- Forms the hinge between a square hub and the first rigid link of a chain, and carries the chain's pull.
- Datum: the hinge axis, 16 mm from the hub's centre. It folds from 30 degrees back to 60 degrees inward.
- Hub side: two M2 screws 9.5 mm from the axis, 13 mm apart. The hub is 27 mm square. A strip from the opposite side shares its clamping face, and two others cross over both, under the same four screws.
- Link side: two M2 screws 18.5 mm from the axis, 13 mm apart; the link is 30 mm wide.
- The link's inner clamping face lies 1.2 mm further out than the hub's, and another strip, 0.3 mm thick, lies on it under this one.
- An air pouch of TPU-coated fabric lies inside the hinge and presses it open; it is heat-sealed to the strip's inner face in the gap.
- Pull in a hard grip: about 150 N.
- No hard parts in the gap, which a palm may touch. 40 a year.

A hinge with nothing hard in it, under a palm, suggests fabric: one ply of TPU-coated nylon, 0.3 mm thick, laser-cut. The pouch is sealed to the coating. The strip bends both ways and climbs the 1.5 mm step between hub and link as a short ramp.

The strip is 27 mm wide, the full hub. Its tail ends 5 mm past the hub screws, 1.5 mm short of the centre, so the opposite strip fits on the same face. With the crossing pair on top, each screw clamps two plies. The link end also runs 5 mm past its screws.

Screws pass through square eyes of 2.2 mm, whose edges follow the weave. Across two eyes 22.6 mm of fabric remain, so 150 N is 6.6 N/mm. Clamping friction takes much of the pull and the eyes the rest; how much the eyes hold must be tested.

CAD program (FreeCAD, mm):

```python
"""Hub hinge."""

import math
import FreeCAD as App
import Part
from FreeCAD import Vector

PITCH = 37  # hinge to hinge
HUB_REACH = 16  # a hub's centre to its hinges
FOLDS = (8, 70, 24, 70, 8)  # J1 (top) to J5 as drawn; 0 is flat, and they add up to 180
FABRIC_Z = 1  # at the link, the strip's inner face lies this far outside the hinge axis
HUB_SINK = 1.2  # the hubs hang this far inside the end links
LINK_L = 32.5
PLATE_T = 4
HUB_W = 27
SCREW_PITCH = 13
PLY = 0.3  # TPU-coated nylon
STRIP_LAP = 5
EYE_W = 2.2  # a screw passes through a square eye, whose edges follow the weave
HUB_BEND = 3
HUB_BEND_AT = 1  # from a plate's edge to the middle of that bend
HUB_STRIP_W = HUB_W


def tan(degrees):
    return math.tan(math.radians(degrees))


LINK_HOLES = [(0, side * SCREW_PITCH / 2) for side in (-1, 1)]
PLATE_Z = FABRIC_Z + PLY
HUB_PLATE_Z = PLATE_Z - HUB_SINK
HUB_BLOCK_Z = HUB_PLATE_Z - 2 * PLY  # two hinge strips lap at each screw of a hub
HALF_GAP = (PITCH - LINK_L) / 2


def line_of(course, shift):
    """The edges of a course with rounded corners, shifted to the left of the way."""
    corners, radii = course
    points = [Vector(x, 0, z) for x, z in corners]
    ways = [(b - a).normalize() for a, b in zip(points, points[1:])]
    lefts = [Vector(-way.z, 0, way.x) for way in ways]
    edges = []
    start = points[0] + lefts[0] * shift
    for i, radius in enumerate(radii):
        left_in, left_out = lefts[i], lefts[i + 1]
        bend = math.copysign(radius, left_in.dot(ways[i + 1]))  # positive to the left
        centre = points[i + 1] + (left_in + left_out) * (bend / (1 + left_in.dot(left_out)))
        middle = (left_in + left_out).normalize()
        a, b, c = [centre + left * (shift - bend) for left in (left_in, middle, left_out)]
        edges.append(Part.LineSegment(start, a).toShape())
        edges.append(Part.Arc(a, b, c).toShape())
        start = c
    edges.append(Part.LineSegment(start, points[-1] + lefts[-1] * shift).toShape())
    return edges


def along(course, width, thickness):
    """A flat ribbon along a course, with the course in the middle of its thickness."""
    left = line_of(course, thickness / 2)
    right = line_of(course, -thickness / 2)
    first, last = [Part.makeLine(left[i].Vertexes[i].Point, right[i].Vertexes[i].Point) for i in (0, -1)]
    outline = Part.Wire(left + [last] + right[::-1] + [first])
    ribbon = Part.Face(outline).extrude(Vector(0, width, 0))
    return ribbon.translated(Vector(0, -width / 2, 0))


def turned(degrees):
    return App.Placement(Vector(0, 0, 0), App.Rotation(Vector(0, 1, 0), degrees))


def spot(place, x, z):
    point = place.multVec(Vector(x, 0, z))
    return (point.x, point.z)


TAIL_END = SCREW_PITCH / 2 - STRIP_LAP  # from the hub's centre
_x0, _z0 = HUB_W / 2 + HUB_BEND_AT - HUB_REACH, HUB_BLOCK_Z + PLY / 2
_x1, _z1 = spot(turned(FOLDS[0]), HALF_GAP - HUB_BEND_AT, FABRIC_Z + PLY / 2)
HUB_RAMP = math.degrees(math.atan2(_z1 - _z0, _x1 - _x0))  # between a hub and its end link


def hub_hinge_course(lift):
    """From a tail that lies so far above the hub block, up the ramp and past the end link's screws."""
    return [(TAIL_END - HUB_REACH, _z0 + lift), (_x0 + lift / tan(HUB_RAMP), _z0 + lift), (_x1, _z1),
            spot(turned(FOLDS[0]), PITCH / 2 + STRIP_LAP, FABRIC_Z + PLY / 2)], [HUB_BEND + PLY / 2] * 2


HUB_COURSE = hub_hinge_course(0)
course = HUB_COURSE
width = HUB_STRIP_W
before = HUB_REACH - SCREW_PITCH / 2
fold = FOLDS[0]

strip = along(course, width, PLY)
eyes = []
for place in (App.Placement(Vector(-before, 0, 0), App.Rotation()),
              turned(fold) * App.Placement(Vector(PITCH / 2, 0, 0), App.Rotation())):
    for x, y in LINK_HOLES:
        eye = Part.makeBox(EYE_W, EYE_W, PLATE_T, Vector(x - EYE_W / 2, y - EYE_W / 2, -PLATE_T / 2))
        eyes.append(eye.transformed(place.toMatrix()))

result = strip.cut(eyes)
Part.show(result)
```
